A robot's cables rise through the middle of its oil-filled turning gearbox. This fixed pipe keeps them out of the oil. Datum: the underside of the base's deck, z up.
- It goes in from below, into a 117 mm recess 4 mm deep and a 110 mm bore that ends at z = 26.
- A retaining plate with a 94 mm hole holds it from below.
- Two shaft seals for 100 mm run on it, at z = 27 to 39 and 214 to 226. The upper one turns ±170° at up to 100° a second.
- Between them a shaft with a 106 mm bore turns round it.
- Inside go a 54 mm conduit, three leads of 13 mm, three of 9, one of 8 and one of 5.
- It should end above the upper seal, at about z = 260.
- 500 a year.

The seals fix the outside at 100 mm, which leaves 3 mm to the turning shaft. The cables want every millimetre inside, so the wall is 5 mm and the bore 90.

It is turned from aluminium tube. Seal lips would groove bare aluminium, so it must be hard anodised, 25 µm thick, which the program doesn't list yet. The rubbing is slow: 0.05 m × 1.75 rad/s = 0.09 m/s.

A 116 mm collar, 4 mm thick, is trapped between deck and retaining plate, so the sleeve needs no screws of its own. Above it a 109.9 mm pilot, 20 mm long, centres it in the bore and keeps it true to the seals. The pilot's upper edge is tapered at 25° and the sleeve's top at 22°. The top taper lets the seal lips slide on without being cut, since the sleeve is pushed up through both. The bore's ends are chamfered for the cables.

The model, in build123d:

```python
"""Cable sleeve."""

import math
from collections import namedtuple
from build123d import *

Ring = namedtuple("Ring", "bore outside width")


def polar(radius, angle):
    return radius * math.cos(math.radians(angle)), radius * math.sin(math.radians(angle))


STOCK = 3
ROUTED_PLAY = 0.14
LEAD_IN, SEAT_CONE, SEAL_CONE, CONE_ANGLE = 1, 2, 5, 25  # a chamfer, and the cones that lead a pressed ring and a seal's lip onto a shaft
PITCH = {3: 0.5, 4: 0.7, 5: 0.8, 6: 1, 8: 1.25, 10: 1.5, 12: 1.75, 16: 2}
SLEEVE = Ring(90, 100, 260)
SLEEVE_COLLAR = (116, 4)
SLEEVE_PILOT = (110, 24)


def moved(plane, x=0, y=0, z=0, turn=0):
    along, across = polar(1, turn)
    return Plane(plane.from_local_coords((x, y, z)), plane.x_dir * along + plane.y_dir * across, plane.z_dir)


def outline(corners):
    """A polygon through (x, y), or (x, y, radius) where the corner is rounded."""
    points, ends, edges = [Vector(c[0], c[1]) for c in corners], [], []
    for k, (corner, p) in enumerate(zip(corners, points)):
        a, b = (points[k - 1] - p).normalized(), (points[(k + 1) % len(points)] - p).normalized()
        if len(corner) > 2:
            half, r = math.acos(a.dot(b)) / 2, corner[2]
            ends.append((p + a * (r / math.tan(half)), p + (a + b).normalized() * (r / math.sin(half) - r), p + b * (r / math.tan(half))))
        else:
            ends.append((p,))
    for here, there in zip(ends, ends[1:] + ends[:1]):
        if len(here) > 1:
            edges.append(Edge.make_three_point_arc(*here))
        if (here[-1] - there[0]).length > 1e-6:
            edges.append(Edge.make_line(here[-1], there[0]))
    return Face(Wire(edges))


def belt(circles, grow=0):
    """The outline that a belt takes round circles (x, y, radius), listed anticlockwise."""
    pairs = list(zip(circles, [*circles[1:], circles[0]]))
    leave = [math.degrees(math.atan2(b[1] - a[1], b[0] - a[0]) - math.acos((a[2] - b[2]) / math.dist(a[:2], b[:2]))) for a, b in pairs]
    rim = lambda c, angle: Vector(c[0], c[1]) + Vector(*polar(c[2] + grow, angle))
    edges = []
    for k, (a, b) in enumerate(pairs):
        wrap = (leave[k] - leave[k - 1]) % 360
        edges.append(Edge.make_three_point_arc(*(rim(a, leave[k - 1] + wrap * f) for f in (0, 0.5, 1))))
        edges.append(Edge.make_line(rim(a, leave[k]), rim(b, leave[k])))
    return Face(Wire(edges))


def turn(profile, plane=Plane.XY, mode=Mode.ADD):
    """Revolves (radius, z) or (radius, z, fillet) about the plane's normal."""
    return revolve(Plane(plane.origin, plane.x_dir, -plane.y_dir) * outline(profile), Axis(plane.origin, plane.z_dir), mode=mode)


def stepped(steps, bore=0, edge=LEAD_IN):
    """The profile of a shaft from its first z through steps (diameter, z of its end), chamfered at both ends.
    A third number is the length of the cone that leads up onto that step from a thinner neighbour."""
    start, *rest = steps
    first, (last, end, *_) = rest[0][0], rest[-1]
    foot = lambda d, thinner, cone: max(d / 2 - cone * math.tan(math.radians(CONE_ANGLE)), thinner / 2)
    outside = [(first / 2 - edge, start), (first / 2, start + edge)]
    for (d, z, *cone), (following, _, *coming) in zip(rest, rest[1:]):
        if coming and following > d:
            outside += dict.fromkeys([(d / 2, z), (foot(following, d, *coming), z), (following / 2, z + coming[0])])
        elif cone and following < d:
            outside += dict.fromkeys([(d / 2, z - cone[0]), (foot(d, following, *cone), z), (following / 2, z)])
        elif following != d:
            outside += [(d / 2, z), (following / 2, z)]
    outside += [(last / 2, end - edge), (last / 2 - edge, end)]
    r = bore / 2
    return outside + ([(r + edge, end), (r, end - edge), (r, start + edge), (r + edge, start)] if bore else [(0, end), (0, start)])


Seat = namedtuple("Seat", "name plane d depth above inner lead fit", defaults=(0, STOCK + 1, 0, 0, False))  # a round face, bore or spigot
Land = namedtuple("Land", "name plane circles depth above fit", defaults=(0, STOCK + 1, False))  # a flat or pocket inside a belt outline


def drilled(holes):
    """Diameter and depth of the drill that goes before a tap or reamer."""
    if holes.kind == "tap":
        pitch = holes.pitch or PITCH[holes.d]
        return round(holes.d - pitch + 0.01, 1), holes.depth + 3 * pitch
    return (holes.d - (0.2 if holes.d <= 13 else 0.5), holes.depth + 1) if holes.kind in ("ream", "bore") else (holes.d, holes.depth)


def removed(cut):
    """The solids that one machined feature takes away."""
    spun = lambda profile: Solid.revolve(Plane.XZ * outline(profile), 360, Axis.Z)
    if isinstance(cut, Land):
        return [Solid.extrude(cut.plane.offset(-cut.depth) * belt(cut.circles), cut.plane.z_dir * (cut.depth + cut.above))]
    r = cut.d / 2
    if isinstance(cut, Seat):
        i, c = cut.inner / 2, cut.lead
        outer = [(r, -c), (r + c, 0), (r + c, cut.above)] if c and not i else [(r, cut.above)]
        inner = [(i - c, cut.above), (i - c, 0), (i, -c)] if c and i else [(i, cut.above)]
        return [cut.plane * spun([(i, -cut.depth), (r, -cut.depth), *outer, *inner])]
    core, deep = drilled(cut)
    point = 0 if cut.kind == "flat" or core > 25 else core / 2 / math.tan(math.radians(59))
    full = cut.depth if cut.kind == "tap" else deep
    pilot = dict.fromkeys([(r, -full), (core / 2, -full), (core / 2, -deep)])
    hole = spun([(0, cut.above), (r, cut.above), *pilot, (0, -deep - point)])
    return [moved(cut.plane, *spot) * hole for spot in cut.spots]


def machine(cuts):
    if cuts:
        add([solid for cut in cuts for solid in removed(cut)], mode=Mode.SUBTRACT, clean=False)


CABLE_SLEEVE_PROFILE = stepped([0, SLEEVE_COLLAR, (SLEEVE_PILOT[0] - ROUTED_PLAY, SLEEVE_PILOT[1], SEAT_CONE), (SLEEVE.outside, SLEEVE.width - 2, SEAL_CONE), (SLEEVE.outside - 4, SLEEVE.width)], SLEEVE.bore)
profile = CABLE_SLEEVE_PROFILE
cuts = ()

with BuildPart() as piece:
    turn(profile)
    machine(cuts)

result = piece.part
```
